A folded panel drops between two walls of a robot's beam with a nominal 0.5 mm gap on each side, which varies with the panel's bends, and this piece fills the gap so that tightening the screws doesn't pull wall and flange out of shape. The flange is 28 mm deep from the panel's top face, and from its middle it is crossed by M4 screws at ±60, ±76 and ±92 mm, 14 mm down, and M5 screws at ±24 mm, 19 mm down. It must go in from above with the panel already in place, and the yearly need is 24.

A plate with round holes could not be pushed down past screws that are already started, so the shim is a comb. Eight slots, 5.5 mm wide, run out through its lower edge. It slides down over the screws and stops with its top edge level with the panel.

It is 204 mm long, which leaves 7 mm of metal outside the last slots, and 28 mm high like the flange. The metal between the slots lies on both sides of every screw, where the clamping force passes.

I laser-cut it from 0.5 mm 5052-H32 sheet. The same outline can be cut from thinner or thicker sheet, so the fitter picks the one that suits the gap. It is left uncoated.

The model, in CadQuery:

```python
"""Wall shim."""

import cadquery as cq

CLEAR = {3: 3.4, 4: 4.5, 5: 5.5, 6: 6.6, 8: 9.0}  # ISO 273 medium
BEAM_H = 180
BEAM_Z = 555
BEAM_TOP = BEAM_Z + BEAM_H / 2
PANEL_PLAY = 0.5  # on each side, for the scatter of its bends; slotted shims fill what is left under the screws
PANEL_FLANGE = 28
PANEL_SCREW_X, PANEL_SCREW_Z = (60, 76, 92), 631
SENSOR_BOLT = (24, 626)
BOTH = (-1, 1)
screws = [(side * x, z) for x, z in [SENSOR_BOLT] + [(x, PANEL_SCREW_Z) for x in PANEL_SCREW_X] for side in BOTH]

slots = (
    cq.Workplane("XY")
    .pushPoints([(u, z - BEAM_TOP - PANEL_FLANGE / 2) for u, z in screws])
    .slot2D(PANEL_FLANGE + CLEAR[5], CLEAR[5], 90)
    .extrude(PANEL_PLAY)
)
comb = (
    cq.Workplane("XY")
    .center(0, -PANEL_FLANGE / 2)
    .rect(2 * max(u for u, _ in screws) + 20, PANEL_FLANGE)
    .extrude(PANEL_PLAY)
    .cut(slots)
)

result = comb
```
